A sheet steel electrical box has a hinged lid that must shut to IP54. This part seals the lid against the rim of the case.

- The rim measures 198 x 404 mm outside. Its wall is 1.2 mm thick, with edges broken 0.3 mm.
- The lid is flat inside. Its side skirts stand 101.3 mm from the rim's middle line, its front skirt 2.3 mm ahead of the rim. At the rear it runs on 18 mm past the rim, under a hinge bracket 7.3 mm above it.
- With the lid shut, a hard stop at the lid bolt holds the rim 4.1 mm above the lid's inside.
- Other parts on the lid reach to 90 mm from the middle line and to 6.7 mm behind the rim's front face.
- The lid is shut by hand and opened at every installation or service. Ambient is up to 40 °C.
- 4,000 are needed a year.

What presses on this seal is a bare sheet edge 1.2 mm thick, so the seal has to let the edge sink in and still push back. Soft foam does that with little closing force.

The gap is fixed at 4.1 mm. Foam 6 mm thick is then squeezed by 1.9 mm, or 32%. If the lid bows 0.5 mm away, 1.4 mm is left, 23%. Foam 5 mm thick would keep only 0.4 mm there.

The outline, 202.2 x 408.2 mm, ends 0.2 mm short of the front and side skirts. They place the ring while it is stuck down, without a jig. The band is 7 mm wide, so the rim lands 2.1 mm inside its outer edge and 3.7 mm from its inner edge.

It is cut in one piece on a steel-rule die, because every joint in a ring is a possible leak. The ring uses only about a tenth of its rectangle of sheet, and I accept that waste.

CAD program (OpenSCAD, mm):

```openscad
// Lid gasket. It fills the lid out to its front and side skirts, which place it under the rim.

$fn = 96;

sheet = 1.2;
case_l = 404;  // length
lid_foam = 6;  // the lid gasket, which the rim squeezes by 32%
lid_w = 205;
lid_front = -3.5;
width = lid_w - 2 * sheet - 0.4;
length = case_l - 2 * (lid_front + sheet) - 0.4;
band = 7;
t = lid_foam;

module rounded_rectangle(x, y, r) {
    offset(r = r)
        square([x - 2 * r, y - 2 * r], center = true);
}

linear_extrude(height = t)
    difference() {
        rounded_rectangle(width, length, 3);
        rounded_rectangle(width - 2 * band, length - 2 * band, 1.5);
    }
```
